- Turns a drive's torque into the push and pull of a link that bends a robot's knee.
- Datum: the middle of the drive's output face; z out of it.
- Output: a 13.96 mm pilot, 2.5 mm high; six M6 threads on a 46 mm circle, every 60 degrees from 0; three 8 mm dowels on the same circle at 90, 210 and 330 degrees, standing out 5.5 mm.
- Link: 10 mm thick, with its middle plane at z = 11.5 and a plain bush of 16.04 mm bore, chamfered 0.4 mm at both ends. Its axis is 40 mm from the drive's, at 0 degrees.
- Room: a 108 mm bore round the axis, closed by a wall at z = 17.
- Torque 210 N m; link force up to 14.8 kN, when the knee is driven against its stop.
- 200 a year.

The link leaves only 6.5 mm beside the output, so the crank is a 6 mm plate with countersunk screws, and the link sweeps over them with 0.5 mm to spare. Its eye ends at 53 mm radius, inside the 54 mm room.

The pin is in one piece with the plate, milled from 42CrMo4. The link's force acts 5.5 mm above the plate and bends the pin with 81 N m, or about 204 MPa at 15.96 mm diameter. A separate pin pressed into 6 mm of plate would load the hole's edges with well over 1,000 MPa and work loose.

The pin is hardened and ground to run in the bush, with a 1 mm fillet at its root. It is 10.5 mm long and stops 0.5 mm before the wall.

Three dowel holes take the torque, at 210 / 0.023 / 3 = 3 kN each, and share the link's force: with both, up to 8 kN on one dowel.

The part in CadQuery (millimetres):

```python
"""Knee crank. stock: what is left on the pin for grinding."""

import math
import cadquery as cq

SLIP = 0.04  # a pilot is so much smaller than its bore
LEAD = 0.5  # lead-in chamfer
DOWEL_PLAY = 0.02  # a dowel is pressed into one piece, and the other slips over it
CLEAR = {2: 2.4, 2.5: 2.9, 3: 3.4, 4: 4.5, 5: 5.5, 6: 6.6, 8: 9}
SUNK = 2.24  # ISO 10642 head, in diameters

HUB_M, HUB_PCD, HUB_DOWEL = 6, 46, 8
HUB_PILOT = 14
HUB_R = 32
KNEE_LEVER = 40
LINK_T = 10
LINK_EYE = 26
LINK_PIN = 16
CRANK_T, CRANK_PIN_H, CRANK_FILLET = 6, LINK_T + 0.5, 1
stock = 0

# where the straight flanks touch the two round ends
eye_r = LINK_EYE / 2
c = (HUB_R - eye_r) / KNEE_LEVER
s = math.sqrt(1 - c**2)

crank = (
    cq.Workplane("XY")
    .moveTo(HUB_R * c, -HUB_R * s)
    .lineTo(KNEE_LEVER + eye_r * c, -eye_r * s)
    .threePointArc((KNEE_LEVER + eye_r, 0), (KNEE_LEVER + eye_r * c, eye_r * s))
    .lineTo(HUB_R * c, HUB_R * s)
    .threePointArc((-HUB_R, 0), (HUB_R * c, -HUB_R * s))
    .close()
    .extrude(CRANK_T)
)

crank = (
    crank.faces("<Z").workplane(origin=(0, 0, 0))
    .cskHole(HUB_PILOT, HUB_PILOT + 2 * LEAD, 90)
    .faces(">Z").workplane(origin=(0, 0, 0))
    .polarArray(HUB_PCD / 2, 90, 360, 3)
    .hole(HUB_DOWEL + DOWEL_PLAY)
    .faces(">Z").workplane(origin=(0, 0, 0))
    .polarArray(HUB_PCD / 2, 0, 360, 6)
    .cskHole(CLEAR[HUB_M], SUNK * HUB_M + 0.1, 90)
)

pin_plane = cq.Workplane("XY", origin=(KNEE_LEVER, 0, CRANK_T))
crank = crank.union(pin_plane.circle((LINK_PIN - SLIP) / 2 + stock).extrude(CRANK_PIN_H))
if stock:
    crank = crank.union(pin_plane.circle((LINK_PIN - SLIP) / 2 + CRANK_FILLET).extrude(stock))
else:
    crank = (
        crank.edges(cq.selectors.NearestToPointSelector((KNEE_LEVER, 0, CRANK_T)))
        .fillet(CRANK_FILLET)
        .faces(">Z").edges()
        .chamfer(LEAD)
    )

result = crank
```
